The floor closes the underside of an outdoor vehicle's 500×570 mm frame and carries its electronics and a 2.3 kg, 220 mm long battery through 3 g bumps and splash; one is needed a year. From its centre (x across, y forward, mm), M4 frame screws come at (±240; 0,±200), (±170; ±275) and (±70; ±70), the last into two cross members that stand on it 120 mm apart with the battery between them; cables leave by M16 glands at (±130,±165,±200; −110) and an M20 gland at (−205; −245). M3 fixings serve the drivers, 88×48 about (0,±120; −220); converters, x±30 about (180; 0,±38); regulator, 84×44 about (165; 140); contactor and fuses, x±25 about (−180; −30,5,35) and y±25 about (−212; 115); power board, (0,±60; ±35) about (0; −132); brake boards, 36×44 about (±150; −156); tray, 274×134 about (−50; 170); battery stops, (±113.5; ±35).

With 79 holes and no bends, this is a flat laser-cut sheet. The single piece needs no drilling jig, and every position comes straight from the drawing.

I choose 5052-H32 aluminium, 1.5 mm thick. Drivers and converters stand directly on it, so it spreads their heat, which a plastic sheet would not. In a 3 g bump the battery, 108 mm across, presses with 68 N on a strip 220 mm wide, which hangs from the screws in the cross members, 140 mm apart: 34 × (70 − 27) = 1.5 N m, or 18 MPa.

The sheet is 499 × 570 mm, so it stays 0.5 mm inside the frame at each side. M4 and M3 screws get 4.5 and 3.4 mm holes, the glands 16.2 and 20.2 mm.

The cross members stand on the sheet and divide it into three bays, each of which could hold water. Every bay therefore has two 4 mm drains, close to the side rails.

CAD program (CadQuery, mm):

```python
"""Floor."""

import math

import cadquery as cq


def grid(u, v):
    return [(a, b) for a in u for b in v]


def both(size):
    return -size, size


CLEAR = {3: 3.4, 4: 4.5, 5: 5.5, 6: 6.6}
PIVOT_Y = 20
PROFILE = 20
BODY_W = 500
BODY_L = 570
SIDE = BODY_W / 2
RAIL_X = SIDE - PROFILE / 2
RAIL_Y = (BODY_L - PROFILE) / 2
BEARER_Y = 70
SHEET_T = 1.5
BATTERY = (220, 108, 72)
STRAP_X = 70
STRAP_SCREWS = grid(both(STRAP_X), both(BEARER_Y))
BATTERY_STOPS = grid(both(BATTERY[0] / 2 + 3.5), [PIVOT_Y + y for y in both(35)])
FLOOR_SCREWS = grid(both(RAIL_X), (-200, 0, 200)) + grid(both(170), both(RAIL_Y)) + STRAP_SCREWS
MOTOR_GLAND_Y, MOTOR_GLAND_X = -90, {"rear": 200, "front": 165, "middle": 130}
RADIO_GLAND = (-205, -225)
DRIVER_SCREWS = grid(both(44), both(24))
DRIVERS_AT = grid((-120, 0, 120), (-200,))
CONVERTER_SCREWS = grid(both(30), (0,))
CONVERTERS_AT = grid((180,), (-18, 20, 58))
CONTACTOR_AT, SWITCHGEAR_SCREWS = (-180, -10), grid(both(25), (0,))
FUSES = {"main": ((-180, 55), 0), "charge": ((-180, 25), 0), "control": ((-212, 135), 90)}  # place and turn
SHUNT_SCREWS = grid(both(42), both(22))
SHUNT_AT = (165, 160)
DRAINS, DRAIN_D = grid(both(222), (-255, 0, 255)), 4  # two in each bay between the bearers
POWER_BOARD_AT = (0, -112)
POWER_BOARD_HOLES = grid((-60, 0, 60), both(35))
BRAKE_BOARD_AT = (150, -136)
BRAKE_BOARD_HOLES = grid(both(18), both(22))
TRAY_AT = (-50, 190)
TRAY_SCREWS = grid(both(137), both(67))


def along(angle, points, origin=(0, 0)):
    """Points turned by this angle, in degrees, and moved to this origin."""
    c, s = math.cos(math.radians(angle)), math.sin(math.radians(angle))
    return [(origin[0] + c * x - s * y, origin[1] + s * x + c * y) for x, y in points]


GLAND_HOLE, SPLIT_GLAND_HOLE = 16.2, 20.2  # for M16 x 1.5 and M20 x 1.5; a USB or RJ45 plug passes the larger


def in_plan(points):
    """Turns places whose y counts from 20 mm behind the floor's centre into places from that centre."""
    return [(x, y - PIVOT_Y) for x, y in points]


def pattern(centres, points):
    return [(x + u, y + v) for x, y in centres for u, v in points]


FLOOR_GLANDS = grid([s * x for x in MOTOR_GLAND_X.values() for s in (-1, 1)], (MOTOR_GLAND_Y,))
FUSE_SCREWS = [p for at, turn in FUSES.values() for p in along(turn, SWITCHGEAR_SCREWS, at)]
UNIT_SCREWS = (pattern(DRIVERS_AT, DRIVER_SCREWS) + pattern(CONVERTERS_AT, CONVERTER_SCREWS) + pattern([SHUNT_AT], SHUNT_SCREWS)
               + pattern([CONTACTOR_AT], SWITCHGEAR_SCREWS) + FUSE_SCREWS)
BRAKE_BOARDS_AT = grid(both(BRAKE_BOARD_AT[0]), BRAKE_BOARD_AT[1:])
BOARD_POSTS = pattern([POWER_BOARD_AT], POWER_BOARD_HOLES) + pattern(BRAKE_BOARDS_AT, BRAKE_BOARD_HOLES)
TRAY_POSTS = pattern([TRAY_AT], TRAY_SCREWS)


def make_floor():
    return (
        cq.Workplane("XY")
        .rect(BODY_W - 1, BODY_L)
        .extrude(SHEET_T)
        .edges("|Z")
        .fillet(2)
        .faces(">Z")
        .workplane(origin=(0, 0, 0))
        .pushPoints(FLOOR_SCREWS)
        .hole(CLEAR[4])
        .pushPoints(in_plan(FLOOR_GLANDS))
        .hole(GLAND_HOLE)
        .pushPoints(in_plan([RADIO_GLAND]))
        .hole(SPLIT_GLAND_HOLE)
        .pushPoints(in_plan(UNIT_SCREWS + BOARD_POSTS + TRAY_POSTS + BATTERY_STOPS))
        .hole(CLEAR[3])
        .pushPoints(DRAINS)
        .hole(DRAIN_D)
    )


result = make_floor()
```
